When a breaker pole interrupts up to 14 kA at 600 V, the arc must be drawn off the contacts and split into short pieces. Eight of these parts, stacked at 3.2 mm pitch, do that in each of three poles.
- Two insulating walls carry the stack. They are 1 mm thick, with inner faces 20 mm apart. For each part, each wall has one slot, 8.1 mm long and 1.6 mm high.
- The parts must also hold the two walls together.
- The moving contact swings up through the stack, midway between the walls. Measured from the slots' centre toward the gas vents, the 5 mm wide contact reaches 1.9 mm and its 2.5 mm thick arm 2.3 mm. Neither may touch.
- Toward the vents there is room up to 14 mm from the slots' centre.
- 72,000 are needed a year.

The part is DC01 steel because steel is magnetic and draws the arc toward itself. At 72,000 a year a compound die pays, and the blank is flat. It is 1.5 mm thick, which leaves 1.7 mm of air to the next plate.

A notch lets the contact through. Beside the contact it is 10 mm wide, so about 2.5 mm stays clear on each side. Toward the vents it closes to 3 mm, which leads the arc into the steel. Behind the notch 5 mm of steel joins the two legs. The legs are 4.5 mm wide at their ends, three times the thickness, so they blank cleanly.

On each side an 8 mm tab stands out 2.2 mm. One millimetre fills the wall's slot. The rest is staked to a head 9.6 mm long, wider than the 8.1 mm slot, so the stack holds together without screws. Zinc plating protects the cut edges.

The part in CadQuery (millimetres):

```python
"""Arc plate."""

import cadquery as cq

T = 1.5
CHUTE_W = 20


def both(points):
    """A right half and its mirror image."""
    return [*points, *[(-u, v) for u, v in reversed(points)]]


staked = True

w = CHUTE_W / 2
plate = (
    cq.Workplane("XY")
    .polyline(both([(1.5, 6), (5, 2), (5.5, -10), (w, -10), (w, 11)]))
    .close()
    .extrude(T)
    .edges("|Z")
    .fillet(0.8)
)

tab = 1 if staked else 2.2
x = w + (tab - 1) / 2
plate = plate.union(
    cq.Workplane("XY").pushPoints([(-x, 0), (x, 0)]).rect(tab + 1, 8).extrude(T)
)
if staked:
    plate = plate.union(
        cq.Workplane("XY")
        .pushPoints([(-w - 1.5, 0), (w + 1.5, 0)])
        .rect(1, 9.6)
        .extrude(T)
    )

result = plate
```
